A brake lever in a gate operator swings on an M8 stud, and this part carries the stud in front of a flat steel plate. Taking the pivot as datum, four M6 carriage bolts stand in the plate at x = ±19 and z = ±50 mm, their 6 mm square necks projecting 1 mm. The stud's spacer seats 42.6 mm from the plate, and a nut with a 17.9 mm flange goes on behind. A brake wheel turns 45 mm from the plate and overlaps the area beside the pivot. As the brake slips, the stud sees 220 N in any direction parallel to the plate. As the brake shoe wears, the pivot must be reset in height by up to 5 mm either way. Quantity: 1,500 a year, for use inside an unheated outdoor cabinet.

A hat section gives the stud a flat seat away from the plate and needs no welding. It is cut by laser from 3 mm galvanised DX51D and takes four bends, flanges first and then legs.

The crown's outer face is 42.6 mm from the plate, 2.4 mm short of the wheel. The legs are 52 mm apart inside, which leaves room for the nut and a spanner on it. The stud passes an 8.2 mm hole.

The piece is 60 mm wide. With 220 N along its height, each leg takes half over 39.6 mm: 220 x 39.6 / 2 / 90 mm³ = 48 MPa, low for this steel.

The flanges extend the length to 130 mm. Their slots are 6.9 mm wide and 18 mm long, so the bracket moves 6 mm either way on the bolts' necks and is guided straight while it is reset.

The model, in OpenSCAD:

```openscad
// Lever bracket. A hat section; it slides up in its slots as the shoe wears.

$fn = 96;

PLATE = 3;
BAR = 6;
NECK_HOLE = 6.9; // square for carriage bolts M6 DIN 603, with room for the coat
PLATE_Y = -2;
LEVER_Y = 54;
LEVER_PLAY = 0.8;
PIVOT_SPACER = 10;
BRACKET_W = 60;
BRACKET_INSIDE = 52;
BRACKET_L = 130;
BRACKET_SLOT = 18;
BRACKET_BOLTS = [for (x = [-19, 19], z = [-50, 50]) [x, z]];
BRACKET_REACH = LEVER_Y - (BAR + LEVER_PLAY) / 2 - PIVOT_SPACER - PLATE_Y;

end = BRACKET_L / 2;
leg = BRACKET_INSIDE / 2;
eps = 0.01;

// solid hat below the sheet's upper face, or below a face inset from it;
// bends are PLATE inside and 2 * PLATE outside
module hat(inset = 0) {
    offset(r = -PLATE - inset)
        offset(r = 3 * PLATE)
            offset(delta = -2 * PLATE)
                union() {
                    translate([-end, -2 * end])
                        square([end + PLATE, 4 * end]);
                    translate([-end, -leg - PLATE])
                        square([end + BRACKET_REACH, 2 * (leg + PLATE)]);
                }
}

// section with y to the right and z up
module profile() {
    intersection() {
        difference() {
            hat();
            hat(PLATE);
        }
        translate([-PLATE, -end])
            square([BRACKET_REACH + 2 * PLATE, BRACKET_L]);
    }
}

module bracket() {
    difference() {
        rotate([90, 0, 90])
            linear_extrude(height = BRACKET_W, center = true)
                profile();

        // bolt slots and pivot hole
        for (p = BRACKET_BOLTS)
            translate([p[0], BRACKET_REACH / 2, p[1]])
                cube([NECK_HOLE, BRACKET_REACH + 2 * eps, BRACKET_SLOT], center = true);
        translate([0, -eps, 0])
            rotate([-90, 0, 0])
                cylinder(r = 4.1, h = BRACKET_REACH + 2 * eps);
    }
}

bracket();
```
